- Job: continue a carrier's deck edge to the rear corner and hold a rubber bumper there.
- Datum: rear edge of the deck plate (x forward), its underside (z up), its outer edge.
- Overhead: the 8 mm aluminium deck plate, to which it is welded. The plate's rear corner is rounded 6 mm in plan.
- Ahead: the end of an edge tube at x 262, whose lower face is at z −12.
- Inboard: a lamp housing, 25 mm in from the outer edge.
- Bumper: axis at x 18, z −19, pointing sideways; M8 stud 16 mm long, rubber 34 mm across on a foot of 22 mm.
- Load: at most 2.7 kN inward on the bumper, when the vehicle turns against a wall.
- Mud and rain; hands touch it.
- 200 a year, two per vehicle.

A bumper that hangs below the deck plate needs a full-depth thread and a stiff root. The rest of the bar only has to carry on the line of the tube.

A single profile cut from 20 mm 6061-T6 does both. The thickness takes the whole 16 mm stud in a through thread and leaves 5 mm to the lamp housing. At the rear the profile drops 38 mm and is 36 mm long, enough to back the rubber. It then rises to 12 mm deep, level with the tube's lower face, and runs to x 262.

The push acts 19 mm below the weld. Counting only the 30 mm ahead of the rounded rear end, it makes 2,700 × 19 / (30 × 20² / 6) = 26 MPa, low even for welded 6061.

Laser cutting gives the outline, and the M8 thread and the rounding of the two upright rear edges are the only machining. The lower corners have 6 mm radii. The bar is flat on both faces, its thread runs right through and both upright rear edges are rounded alike, so the same part fits either side.

Those rear edges have the 6 mm radius of the deck plate's corner above them. A square end would jut 2.5 mm past that corner, a sharp upright edge where hands touch. The bumper's foot starts at x 7, so it keeps its flat seat.

The model, in build123d:

```python
"""Edge bar. Carries the deck edge on to the rear corner, and holds the bumper.

Drawn lying flat: y here is the brief's z, and z runs through the thickness.
"""

from build123d import *

TOP_Z, TOP_T = 700, 8
DECK_REAR_X, EDGE_X = -832, (-570, 634)
EDGE_H = 20
EDGE_BAR_T, BUMPER = 20, (-814, 681)


def sketch(corners, plane=Plane.XY):
    """A polygon. A corner's third number is its radius or, if negative, its chamfer."""
    area = sum(a[0] * b[1] - a[1] * b[0] for a, b in zip(corners, [*corners[1:], corners[0]]))
    with BuildSketch(plane) as face:
        Polygon(*[c[:2] for c in (corners if area > 0 else corners[::-1])], align=None)
        for size in sorted({c[2] for c in corners if len(c) > 2 and c[2]}):
            picked = [face.vertices().sort_by_distance((*c[:2], 0))[0] for c in corners if c[2:] == (size,)]
            fillet(picked, size) if size > 0 else chamfer(picked, -size)
    return face.sketch


def holes(places, diameter, z=0):
    """Through holes in the part that is being built, which lies about z. A thread stands at its major diameter."""
    with Locations((0, 0, z)), Locations(*places):
        Hole(diameter / 2)


x, z = BUMPER[0] - DECK_REAR_X, BUMPER[1] - TOP_Z
low, length = TOP_T - EDGE_H, EDGE_X[0] - DECK_REAR_X
with BuildPart() as bar:
    extrude(sketch([(0, 0), (0, 2 * z, 6), (2 * x, 2 * z, 6), (2 * x + 8, low, 6), (length, low), (length, 0)]), EDGE_BAR_T)
    # The rear end is rounded in plan like the deck plate's corner, at both faces, to fit either side
    extrude(sketch([(0, 0, 6), (length, 0), (length, EDGE_BAR_T), (0, EDGE_BAR_T, 6)], Plane.XZ), 1 - 2 * z, mode=Mode.INTERSECT)
    holes([(x, z)], 8)

result = bar.part
```
